- Datum for all sizes: the eccentric pin that joins this handle to the drive ring of crimping pliers; X along the grip.
- The ring's lug and two links run inside the handle and need a 6.4 mm gap.
- The eccentric pin has a 7 mm collar at the rear and a 5 mm end in front. The knee pin, 5 mm, is at (10.8, 7.4). Each passes up to 2.9 kN.
- A pawl turns on a 3 mm dowel at (31.8, 6.7); its spring hooks on another at (56.4, 2.3). Both dowels are pressed in.
- An M2.5 locking screw enters the front at (2.8, 7.3).
- The tool's head, 20.5 mm in radius, lies in the same layers. Its centre is 31 mm away, at 206° when open and 141° when shut.
- The hand presses with up to 300 N about 90 mm out. A plastic grip is pushed on from the far end and must hold.
- 100,000 a year.

Two cheeks with pins through both, and a stiff grip end, call for a channel. I stamp it from 2.5 mm S355MC, bend it twice, ream the holes in line and blacken it. The inside bend radius is 2 mm, which this cold-forming grade takes; plain S355J2 calls for a larger one and could crack.

The back runs only from x = 45 to 110. Ahead of it the cheeks stand free, so lug and links can swing between them. Where the back begins, the cheeks' lower edge sweeps up in curves instead of ending in a sharp notch. The lowest section there is about 10 mm high: 300 N × 49 mm on two cheeks gives about 170 MPa, half the yield strength. The section through the pawl's dowel hole sees a little more.

At the pins, 1,450 N on 5 × 2.5 mm is 116 MPa. The rear hole for the eccentric is 7.1 mm and the front one 5.1 mm, so the pin enters from behind. The dowel holes are 0.03 mm under size for the press fit.

Toward the head the cheeks end in a rounded nose that clears it. Three 0.25 mm barbs on each cheek's edge hold the grip.

CAD program (CadQuery, mm):

```python
"""Moving handle."""

import math

import cadquery as cq


def polar(radius, angle):
    return cq.Vector(radius * math.cos(math.radians(angle)), radius * math.sin(math.radians(angle)))


CHEEK_T = 2.5
GAP = 6.4
PLAY = 0.1
CHEEK = GAP / 2 + CHEEK_T
KNEE, PIN_D = cq.Vector(10.8, 7.4), 5
COLLAR_D = 7
BACK_Y, BACK_FROM, BACK_TO, BEND_R = -7.5, 45, 110, 2
RELIEF = [(21, -7.4, 2), (26, -3.6, 8), (41, -1.2, 5)]  # sweeps out ahead of the bends, to spare the cheeks a sharp notch
CHEEK_TAIL = [(BACK_TO, 1.2, 1), (96, 1.7, 0)]  # nearly parallel to the back, for the barbs
CHEEK_EDGE = [(32, 10, 0), (18.7, 11.5, 10), (10.3, 13.9, 2), (-8.8, 7.2, 7.5), (-8.8, RELIEF[0][1], 8.4)]
SCREW_R = 7.8
SCREW_ANGLE = 69
SCREW_D = 2.5
PAWL_AIM = 178
PAWL = KNEE - polar(21, PAWL_AIM)
PAWL_ANCHOR = PAWL + polar(25, -10)
DOWEL_D = 3
DOWEL_FIT = 0.03
BARBS, BARB_PITCH, BARB_L, BARB_H = 3, 4, 2, 0.25
SCREW = polar(SCREW_R, SCREW_ANGLE)


def rounded(corners):
    """A face through corners (x, y, radius)."""
    face = cq.Sketch().polygon([c[:2] for c in [*corners, corners[0]]])
    for x, y, radius in corners:
        if radius:
            face = face.reset().vertices(cq.selectors.NearestToPointSelector((x, y, 0))).fillet(radius)
    return face.reset()


def corner(spot, radius=0):
    return spot.x, spot.y, radius


def barbs(rear, front, side):
    """Corners of the saw teeth that bite into a grip, along an edge from its rear end; their steep faces look to the head."""
    start = cq.Vector(*rear[:2])
    along = (cq.Vector(*front[:2]) - start).normalized()
    teeth = [(rear[2] + 1 + k * BARB_PITCH + step, rise) for k in range(BARBS) for step, rise in ((0, 0), (BARB_L, BARB_H), (BARB_L + 0.1, 0))]
    return [corner(start + along * step + cq.Vector(0, side * rise)) for step, rise in teeth]


def cheek_outline():
    bend = BACK_Y + BEND_R + CHEEK_T
    return rounded([*RELIEF, (BACK_FROM, bend, 0), (BACK_TO, bend, 0), CHEEK_TAIL[0], *barbs(*CHEEK_TAIL, 1), CHEEK_TAIL[1], *CHEEK_EDGE])


def back():
    bend = BACK_Y + BEND_R + CHEEK_T
    flat = GAP / 2 - BEND_R
    return (
        cq.Workplane("YZ", origin=(BACK_FROM, 0, 0))
        .moveTo(bend, -CHEEK)
        .radiusArc((BACK_Y, -flat), BEND_R + CHEEK_T)
        .lineTo(BACK_Y, flat)
        .radiusArc((bend, CHEEK), BEND_R + CHEEK_T)
        .lineTo(bend, GAP / 2)
        .radiusArc((BACK_Y + CHEEK_T, flat), -BEND_R)
        .lineTo(BACK_Y + CHEEK_T, -flat)
        .radiusArc((bend, -GAP / 2), -BEND_R)
        .close()
        .extrude(BACK_TO - BACK_FROM)
    )


outline = cheek_outline()
handle = (
    cq.Workplane("XY", origin=(0, 0, GAP / 2))
    .placeSketch(outline)
    .extrude(CHEEK_T)
    .union(cq.Workplane("XY", origin=(0, 0, -CHEEK)).placeSketch(outline).extrude(CHEEK_T))
    .union(back())
)
handle = (
    handle.copyWorkplane(cq.Workplane("XY", origin=(0, 0, CHEEK)))
    .pushPoints([KNEE.toTuple(), (0, 0, 0)])
    .hole(PIN_D + PLAY)
)
handle = (
    handle.copyWorkplane(cq.Workplane("XY", origin=(0, 0, CHEEK)))
    .pushPoints([PAWL.toTuple(), PAWL_ANCHOR.toTuple()])
    .hole(DOWEL_D - DOWEL_FIT)
)
collar = cq.Workplane("XY", origin=(0, 0, -CHEEK)).circle((COLLAR_D + PLAY) / 2).extrude(CHEEK)
screw = cq.Workplane("XY").center(SCREW.x, SCREW.y).circle(SCREW_D / 2).extrude(CHEEK)

result = handle.cut(collar).cut(screw)
```
